A tracked robot's wheel arms and dampers swing on fixed pins between two steel plates, and we need 2,000 of these pins a year. Measured from the inner plate's outer face, an eye of 18 mm bore and 46 mm width is centred at 117 mm, and the outer plate's near face is at 163 mm. The inner plate is 8 mm thick with a 16.2 mm hole, and its back lies flat on the hull; the outer plate is 6 mm thick with a 12.4 mm hole, goes on last and must come off for service. A loose sleeve, 24 mm outside, 12.2 mm bore and 22.9 mm long, fills the space between eye and outer plate. The eye swings about 20 degrees in water and grit, and loads the pin with up to 3,000 N when half the robot stands on one wheel.

The eye runs wet, so the pin is turned from drawn 304 bar, which cannot rust into the bush. Its 16 mm spigot is welded into the inner plate and ends 1 mm short of the plate's back, so the plate still lies flat on the hull.

A 25 mm body reaches to the journal, which is 17.95 mm in diameter and 46.2 mm long; that leaves the 46 mm eye 0.2 mm of end play. Taken as a beam resting on both plates, the journal sees about 85 N m, or 85,000 / 568 = 150 MPa, below the yield of even soft 304.

Beyond the journal the pin drops to 12 mm and ends in an M12 thread. A nut clamps the outer plate and sleeve against the journal's end. That clamping matters: the 12 mm shank relies on the tight sleeve to share its bending.

The model, in build123d:

```python
"""Cross pin."""

import math
from build123d import *

PITCH = {3: 0.5, 4: 0.7, 5: 0.8, 6: 1.0, 8: 1.25, 10: 1.5, 12: 1.75, 16: 2.0}  # ISO metric coarse
HULL_X = 255
TRACK_X = 380
ARM_W = 40
BUSH = (18, 24, 18, 30, 3)  # bore, outside, length, flange, its thickness
CARRIER_T = 8
OUTER_X = 426
CARRIER_X = HULL_X + CARRIER_T
PIN_D, PIN_SEAT, PIN_END, PIN_SPIGOT = 25, BUSH[0], 450, 16
PIN_RELIEF = OUTER_X + 2 - CARRIER_X
EYE_W = ARM_W + 2 * BUSH[4]


def outline(points, plane=Plane.XY, corner=fillet):
    """A closed sketch; a third number rounds (or bevels) that corner."""
    area = sum(a[0] * b[1] - a[1] * b[0] for a, b in zip(points, [*points[1:], points[0]]))
    with BuildSketch(plane) as sketch:
        Polygon(*[p[:2] for p in points][:: 1 if area > 0 else -1], align=None)
        for p in points:
            if len(p) > 2 and p[2]:
                corner(sketch.vertices().sort_by_distance((p[0], p[1], 0))[0], p[2])
    return sketch.sketch


def half(points):
    """Half section (radius, height, chamfer) of a round piece."""
    return outline(points, Plane.XZ, chamfer)


def stud_end(size, shoulder, end):
    """Corners of a threaded end that starts at a shoulder, with its relief and lead-in."""
    way, root = math.copysign(1, end - shoulder), size / 2 - 0.75 * PITCH[size]
    return [(root, shoulder), (root, shoulder + way * 3), (size / 2, shoulder + way * 3), (size / 2, end, 0.75 * PITCH[size]), (0, end)]


d = PIN_D
spigot = PIN_SPIGOT
shoulder = TRACK_X - EYE_W / 2 - 0.1
step = TRACK_X + EYE_W / 2 + 0.1
journal = PIN_SEAT - 0.05

shoulder, step, end = shoulder - CARRIER_X, step - CARRIER_X, PIN_END - CARRIER_X
with BuildPart() as part:
    revolve(half([(0, 1 - CARRIER_T), (spigot / 2, 1 - CARRIER_T, 0.5), (spigot / 2, 0), (d / 2, 0), (d / 2, shoulder, 0.5), (journal / 2, shoulder),
                  (journal / 2, step, 0.5), (6, step), (6, PIN_RELIEF), *stud_end(12, PIN_RELIEF, end)]))

result = part.part
```
